This is the lower deck of a folding eight-rotor drone; arms, landing gear and rails all fasten to it. Positions are from its centre, x right and y to the nose.

- Eight arm brackets, 42 mm wide, every 45° from 22.5° off the nose: two M2.5 screws each at radius 151, 18 either side.
- A folded arm comes to rest on the plate's edge at radius 157.5.
- Pillars, M2.5: radius 80 on each arm's line, radius 116 on the four diagonals.
- The top plate lies 40 mm above this one, on the brackets and pillars, and is screwed to both.
- Rail clamps, M2.5: x ±67.2 and ±87.8, y ±68.
- Landing gear, M3: x ±64.5 and ±107.5, y ±20.
- Circuit board, M3: radius 50 on the diagonals.
- Power sockets, M2.5: x ±4.5 and ±27.5, y 50.
- Leads pass down near (±8, -47), near (±11, 8) and at radius 70 on the diagonals.
- A hard landing brings 26 N m from each leg; each arm brings 9 N m.
- 3,000 a year, used outdoors.

The landing sets the material. If this plate alone carried one leg's 26 N m across its middle, where two windows leave 258 - 13 - 16 = 229 mm of width, 2 mm of thickness would see 26,000 / (229 × 2² / 6) = 170 MPa, and more near the screws. Aluminium 7075-T6 yields at about 500 MPa, so I take that and keep 2 mm. An arm's 9 N m bends the plate far less: its bracket is screwed to the top plate too, so it reaches each plate as a push or pull of about 9,000 / 42 = 214 N along the sheet.

It is a flat piece with many holes and windows, so it is milled from sheet and then anodised for outdoor use. A laser would be quicker, but the melted edge of 7075 tends to hold fine cracks, which could grow as the arms shake the plate. The outline is an octagon 258 mm across flats, with a lobe 43 mm wide at its outer end under each 42 mm bracket. The lobes end at radius 157.5, where the folded arms rest. They run into the octagon with 9 mm radii.

Screw holes are 2.7 mm for M2.5 and 3.2 mm for M3. Six rounded windows let the leads through: 44 × 13 mm at the rear for the battery, 40 × 16 mm near the middle for the sockets, and four of 12 × 28 mm on the diagonals.

Left sharp, the milled edges could cut through a lead's insulation or into a folded arm. The edges round the outline and the windows are therefore broken by 0.3 mm on both faces before anodising. That leaves 2 - 2 × 0.3 = 1.4 mm of flat edge for the folded arms to rest on.

CAD program (FreeCAD, mm):

```python
"""Bottom plate."""

import math
import FreeCAD as App
import Part
from FreeCAD import Vector

CLEAR_25 = 2.7
CLEAR_3 = 3.2
PLATE = 2
ARMS = 8
STEP = 360 / ARMS
AZIMUTH = [90 - STEP / 2 - STEP * k for k in range(ARMS)]  # clockwise from front right
DECK_FLAT = 129
LOBE_HALF, LOBE_FLARE, LOBE_FILLET, LOBE_CORNER = 21.5, 3, 9, 3
SLOT_OUT = 99
PILLAR_IN = 80
PILLAR_OUT = 116
LEAD_SLOT_R, LEAD_SLOT = 70, (12, 28)  # for leads under the deck
MAIN_SLOT, OUTLET_SLOT = (44, 13), (40, 16)  # for the battery leads, and for the sockets' leads and fuses
PIVOT_R = 163
BRACKET_SCREW = (-12, 18)
LUG_R = 5.5
BOTTOM_REACH = PIVOT_R - LUG_R  # the folded root rests on this edge
EDGE_BREAK = 0.3  # on both faces, round the outline and the windows
RAIL_X = 77.5
CLAMP_SCREW = 10.3
DECK_CLAMP_Y = 68
PORT_X = (-13, 30)
PORT_Y = 20
HUB_BOARD_SCREW_R = 50
MAIN_PADS = {"plus": (-8, -47), "minus": (8, -47)}
OUTLET_AT = [(-16, 50), (16, 50)]
OUTLET_EARS = 23
OUTLET_PAD_AT = (11, 8)
SIDES = (1, -1)
Z = Vector(0, 0, 1)


def polar(r, degrees):
    return (r * math.cos(math.radians(degrees)), r * math.sin(math.radians(degrees)))


def rounded_polygon(points, radii):
    """A face with an arc of its own radius at each corner."""
    points = [Vector(x, y, 0) for x, y in points]
    arcs = []
    for i, (p, r) in enumerate(zip(points, radii)):
        back = (points[i - 1] - p).normalize()
        ahead = (points[(i + 1) % len(points)] - p).normalize()
        half = back.getAngle(ahead) / 2
        trim = r / math.tan(half)
        middle = p + (back + ahead).normalize() * (r / math.sin(half) - r)
        arcs.append((p + back * trim, middle, p + ahead * trim))
    edges = []
    for i, arc in enumerate(arcs):
        edges.append(Part.LineSegment(arcs[i - 1][2], arc[0]).toShape())
        edges.append(Part.Arc(*arc).toShape())
    return Part.Face(Part.Wire(edges))


def rounded_rectangle(width, height, radius):
    x, y = width / 2, height / 2
    return rounded_polygon([(-x, -y), (x, -y), (x, y), (-x, y)], [radius] * 4)


def flat(outline, holes, thickness=PLATE):
    """A plate about z = 0 with holes (x, y, diameter)."""
    plate = outline.translated(Vector(0, 0, -thickness / 2)).extrude(Vector(0, 0, thickness))
    return plate.cut([Part.makeCylinder(d / 2, thickness + 2, Vector(x, y, -thickness / 2 - 1)) for x, y, d in holes])


def on_arms(*points):
    """Points (radius, sideways) repeated on every arm."""
    return [tuple(App.Rotation(Z, azimuth).multVec(Vector(*p, 0)))[:2] for azimuth in AZIMUTH for p in points]


def corners(x, y):
    return [(s * x, t * y) for s in SIDES for t in SIDES]


DIAGONALS = [STEP + 90 * k for k in range(4)]
BRACKET_HOLES = on_arms(*[(PIVOT_R + BRACKET_SCREW[0], s * BRACKET_SCREW[1]) for s in SIDES])
PILLARS = on_arms((PILLAR_IN, 0)) + [polar(PILLAR_OUT, a) for a in DIAGONALS]
GEAR_HOLES = [(s * (RAIL_X + x), t * PORT_Y) for s in SIDES for x in PORT_X for t in SIDES]
BOARD_HOLES = [polar(HUB_BOARD_SCREW_R, a) for a in DIAGONALS]
OUTLET_HOLES = [(x + s * OUTLET_EARS / 2, y) for x, y in OUTLET_AT for s in SIDES]


def deck_outline(reach):
    """An octagon with a tapered lobe over each corner."""
    # where a lobe's side meets the octagon's flat
    cos, sin = polar(1, STEP / 2)
    taper = LOBE_FLARE / (reach - SLOT_OUT)
    x = (DECK_FLAT - (LOBE_HALF + taper * reach) * sin) / (cos - taper * sin)
    y = LOBE_HALF + taper * (reach - x)
    points = on_arms((x, y), (reach, LOBE_HALF), (reach, -LOBE_HALF), (x, -y))
    return rounded_polygon(points, [LOBE_FILLET, LOBE_CORNER, LOBE_CORNER, LOBE_FILLET] * ARMS)


lead_slot = rounded_rectangle(*LEAD_SLOT, 4).translated(Vector(LEAD_SLOT_R, 0, 0))
windows = [lead_slot.rotated(Vector(0, 0, 0), Z, a) for a in DIAGONALS]
for y, slot in ((MAIN_PADS["plus"][1], MAIN_SLOT), (OUTLET_PAD_AT[1] - 3, OUTLET_SLOT)):
    windows.append(rounded_rectangle(*slot, 4).translated(Vector(0, y, 0)))
outline = deck_outline(BOTTOM_REACH).cut(windows).Faces[0]
clamps = [p for s in SIDES for p in corners(RAIL_X + s * CLAMP_SCREW, DECK_CLAMP_Y)]

bottom = flat(outline, [(*p, CLEAR_25) for p in BRACKET_HOLES + PILLARS + OUTLET_HOLES + clamps] + [(*p, CLEAR_3) for p in GEAR_HOLES + BOARD_HOLES])
# a screw hole's rim is a single closed edge; the outline and the windows have more
rims = [e for e in bottom.Edges if abs(e.CenterOfMass.z) > PLATE / 4 and len(e.Vertexes) > 1]
bottom = bottom.makeChamfer(EDGE_BREAK, rims)

result = bottom
Part.show(result)
```
